This part carries the roll servo of a camera-style gimbal under a drone. Take the roll axis as datum. Two round 12.7 mm rails run parallel to it, 77.5 mm to each side and 5 mm above. A jaw on top of each rail has M3 threads 10 mm either side of the rail, and pulls your part up against it.

The servo has a 36 mm face, a 22 mm pilot 2 mm high, and four M3 threads, 6 mm deep, on a 28 mm circle. Its output passes through towards the load. The drone's belly is 21 mm above the axis. In a hard landing the axis pushes the part with 150 N, and the servo's peak torque is 6 N m. It must come off the rails from below. 60 a year.

The servo must sit true to the rails, so one set-up on the mill cuts the rail seats, the 22.04 mm pilot bore and the four servo holes from 6061-T6 plate. Only the jaw screws' holes, which enter at the edge, need a jig.

The bar is 184 mm long, 8 mm thick and 10.6 mm high, and swells to a 36 mm disc against the servo's face. The disc leaves 3 mm to the belly. Its upper edge stops 0.4 mm short of the rails' centres, so the screws grip the rail before the faces meet.

Landing and torque together put 75 + 39 N on one rail, 60 mm from the disc: 6.8 N m, or about 46 MPa in the 10.6 × 8 mm section. Fillets of 8 mm ease the corner there.

The model, in build123d:

```python
"""Motor bar, drawn lying down: Z is the roll axis and points to the load, Y points up to the belly, and the servo's face is at z = 0.
BELLY_RAIL_Z and ROLL_Z are heights above the ground; only their difference counts here."""

import math
from collections import namedtuple
from build123d import *

SIDES = (-1, 1)
PITCH = {3: 0.5, 4: 0.7, 5: 0.8, 6: 1.0, 12: 1.5}
CLEAR = {3: 3.4, 4: 4.5, 6: 6.6}
SPLIT = 0.4  # each clamp half stops this short of the tube's axis, so that its screws squeeze
BELLY_RAIL_D = 12.7
BELLY_RAIL_X = 77.5
BELLY_RAIL_Z = 219
ROLL_Z = 214
BAR_T = 8
BAR_UNDER = 6
JAW_W = 29
JAW_BOLT = 10
SERVO_D = 36
SERVO_PCD = 28
SERVO_PILOT = 22
PILOT_PLAY = 0.04
Bore = namedtuple("Bore", "at along d depth thread blind", defaults=(False, False))
DOWN = (0, 0, -1)
AFT = (0, -1, 0)


def polar(r, angle):
    return r * math.cos(math.radians(angle)), r * math.sin(math.radians(angle))


def ring_of(r, count, first=0):
    return [polar(r, first + 360 * k / count) for k in range(count)]


def through(points, d, thick, thread=False):
    return [Bore((x, y, thick), DOWN, d, thick, thread) for x, y in points]


def drill(holes):
    for d, depth, blind in dict.fromkeys((hole.d, hole.depth, hole.blind) for hole in holes):
        with Locations(*[Plane(hole.at, z_dir=hole.along) for hole in holes if (hole.d, hole.depth, hole.blind) == (d, depth, blind)]):
            Cylinder(d / 2, depth, align=BASED, mode=Mode.SUBTRACT)
            if blind:
                Cylinder((d - PITCH[d]) / 2, depth + 3 * PITCH[d], align=BASED, mode=Mode.SUBTRACT)


def outline(corners, plane=Plane.XY):
    """A face through corners (x, y) or (x, y, radius)."""
    with BuildSketch() as sketch:
        Polygon(*[c[:2] for c in corners], align=None)
        for c in corners:
            if len(c) > 2:
                fillet(sketch.vertices().sort_by_distance((*c[:2], 0))[0], c[2])
    face = sketch.face()
    return plane * (face if face.normal_at().Z > 0 else -face)


def mirrored(half):
    """A right half's corners, followed by their mirror images."""
    return half + [(-c[0], *c[1:]) for c in reversed(half)]


BASED = (Align.CENTER, Align.CENTER, Align.MIN)
BAR_SEAT = BELLY_RAIL_Z - ROLL_Z
JAW_BOLTS = [s * BELLY_RAIL_X + k * JAW_BOLT for s in SIDES for k in SIDES]
BAR_HOLES = [Bore((x, BAR_SEAT - SPLIT, BAR_T / 2), AFT, CLEAR[3], BAR_SEAT - SPLIT + BAR_UNDER) for x in JAW_BOLTS]
SERVO_BOLTS = ring_of(SERVO_PCD / 2, 4, 45)


def cradle_plan(hub):
    with BuildSketch() as plan:
        add(outline(mirrored([(BELLY_RAIL_X + JAW_W / 2, -BAR_UNDER, 1), (BELLY_RAIL_X + JAW_W / 2, BAR_SEAT - SPLIT)])))
        add(hub)
        fillet([v for v in plan.vertices() if abs(v.X) < BELLY_RAIL_X / 2 and min(abs(v.Y + BAR_UNDER), abs(v.Y - BAR_SEAT + SPLIT)) < 0.01], 8)
        with Locations(*[(s * BELLY_RAIL_X, BAR_SEAT) for s in SIDES]):
            Circle(BELLY_RAIL_D / 2, mode=Mode.SUBTRACT)
    return plan.sketch


MOTOR_BAR_HOLES = through(SERVO_BOLTS, CLEAR[3], BAR_T)

hub = Circle(SERVO_D / 2)
with BuildPart() as part:
    extrude(cradle_plan(hub), BAR_T)
    drill(through([(0, 0)], SERVO_PILOT + PILOT_PLAY, BAR_T) + MOTOR_BAR_HOLES + BAR_HOLES)

result = part.part
```
